To time the two screws of a vacuum pump, the gear on the driven shaft is turned by up to 1° either way and then locked, and this part carries that gear on the shaft. Measured forward from the gear's rear face, the gear is 18 mm wide, with a 36 mm bore and five 7 mm holes on a 27 mm radius for M6 screws from the front; the shaft is 22 mm, with a 6 × 6 × 20 mm key centred at 4 mm; an oil slinger lies against the part at −8 mm, and a shaft nut 32 mm across bears on it at 18 mm. The nut is tightened for good before the gear is set. Torque reaches 7.2 N·m at 3,000 rpm, in splashed oil, and 1,000 are needed a year.

The gear must still turn when the shaft nut is already tight, so the nut may press only on the hub. A 35.98 mm spigot therefore runs through the gear's whole 18 mm, and the 32 mm nut bears on its end without touching the gear.

Behind the gear stands a flange, 70 mm across and 8 mm thick, with five M6 threads on the 27 mm radius. That leaves 5 mm of steel outside each thread. Tightened to about 9 kN each, the screws hold the gear by friction: 5 × 9,000 N × 0.1 × 0.027 m = 120 N·m, against 7.2.

The hub is turned from C45. Bore, spigot and shoulder are cut in one chucking, so that the gear runs true to the shaft. The keyway is then broached. The key presses on its side with 7.2 N·m / 11 mm = 655 N over 35 mm², or 19 MPa, so the steel needs no hardening.

CAD program (CadQuery, mm):

```python
"""Gear hub."""

import cadquery as cq

GEAR_SEAT_D = 22
SLINGER_T = 1.5
S_SLINGER = 54.5
S_GEAR = 64
GEAR_W = 18
GEAR_BORE = 36
GEAR_SCREWS = (27, 0, 360, 5)  # radius, start angle, sweep, count
GEAR_KEY = (6, 6, 20)
KEY_DEPTHS = {8: (4, 3.3), 6: (3.5, 2.8), 5: (3, 2.3)}  # in shaft and hub, DIN 6885
KEYWAY_R = 0.5


def hub_keyway(bore, key, z0, z1, side=1):
    x = side * (bore / 2 + KEY_DEPTHS[key[0]][1] - key[0])
    return (
        cq.Workplane("XY", origin=(x, 0, z0))
        .rect(2 * key[0], key[0])
        .extrude(z1 - z0)
        .edges("|Z")
        .fillet(KEYWAY_R)
    )


back, spigot = S_SLINGER + SLINGER_T - S_GEAR, GEAR_BORE - 0.02

flange = (
    cq.Workplane("XY")
    .circle(70 / 2)
    .extrude(back)
    .polarArray(*GEAR_SCREWS)
    .circle(6 / 2)
    .cutThruAll()
)

result = (
    flange
    .union(cq.Workplane("XY").circle(spigot / 2).extrude(GEAR_W).faces(">Z").edges().chamfer(0.5))
    .cut(cq.Workplane("XY", origin=(0, 0, back)).circle(GEAR_SEAT_D / 2).extrude(GEAR_W - back))
    .cut(hub_keyway(GEAR_SEAT_D, GEAR_KEY, back, GEAR_W))
)
```
